Inside a pH electrode, a chamber of potassium chloride solution surrounds the glass stem of the sensing bulb. One of these parts closes each end of the chamber and centres the stem.

- The chamber is a polycarbonate tube, 10 mm inside. The stem is 5 mm across, on the tube's axis.
- Two more round pieces, each 1.5 mm across, pass through every seal, 3.75 mm from the axis on opposite sides. One is a glass temperature sensor. The other is a fibre junction in the lower seal and a sleeved silver wire in the upper.
- Solution may leave only through the fibre junction.
- The upper seal has 11.5 mm of tube, between the fill hole and the tube's end.
- Each is pushed in from its own end of the tube, and the wetted stem then slides through.
- It touches samples from acid to alkaline, and 3 mol/L KCl, at 5 to 60 °C.
- Both ends should use the same part. 10,000 a year.

Four round surfaces have to be sealed at once, and at least two of them are glass, so the part must be soft. I press it in silicone, which withstands water-based samples and the salt solution.

Every sealing face overlaps its neighbour slightly. The outside is 10.4 mm for the 10 mm tube, the bore 4.6 mm for the 5 mm stem, and the two small holes 1.3 mm for 1.5 mm pieces. Between bore and outside, the rubber is squeezed from 2.9 to 2.5 mm, or 14%. The small holes lie midway, with 0.8 mm of rubber on either side.

The seal is 6 mm long, which fits the upper end's 11.5 mm. Its edges slope back by 0.4 mm over 0.8 mm, inside and out, so it starts easily in the tube and the stem finds its bore. That leaves sealing bands 4.4 mm long.

The mould parts at an end face, so no flash crosses a band. As the part is the same both ways up, it can't be fitted upside down.

CAD program (OpenSCAD, mm):

```openscad
// Seal.

$fn = 96;

SHAFT = 12;
SHAFT_WALL = 1;
STEM = 5;
SEAL = 6;
SEAL_SQUEEZE = 0.2;
WICK = 1.5;
WICK_X = 3.75;

eps = 0.01;

inner = STEM / 2 - SEAL_SQUEEZE;
outer = SHAFT / 2 - SHAFT_WALL + SEAL_SQUEEZE;
lead = 2 * SEAL_SQUEEZE;

// its ends lead into the body and onto the stem
module seal() {
    difference() {
        rotate_extrude()
            polygon([
                [inner + lead, 0],
                [outer - lead, 0],
                [outer, 2 * lead],
                [outer, SEAL - 2 * lead],
                [outer - lead, SEAL],
                [inner + lead, SEAL],
                [inner, SEAL - 2 * lead],
                [inner, 2 * lead]
            ]);

        // for the junction or reference, and the temperature sensor
        for (x = [WICK_X, -WICK_X])
            translate([x, 0, -eps])
                cylinder(d = WICK - SEAL_SQUEEZE, h = SEAL + 2 * eps);
    }
}

seal();
```
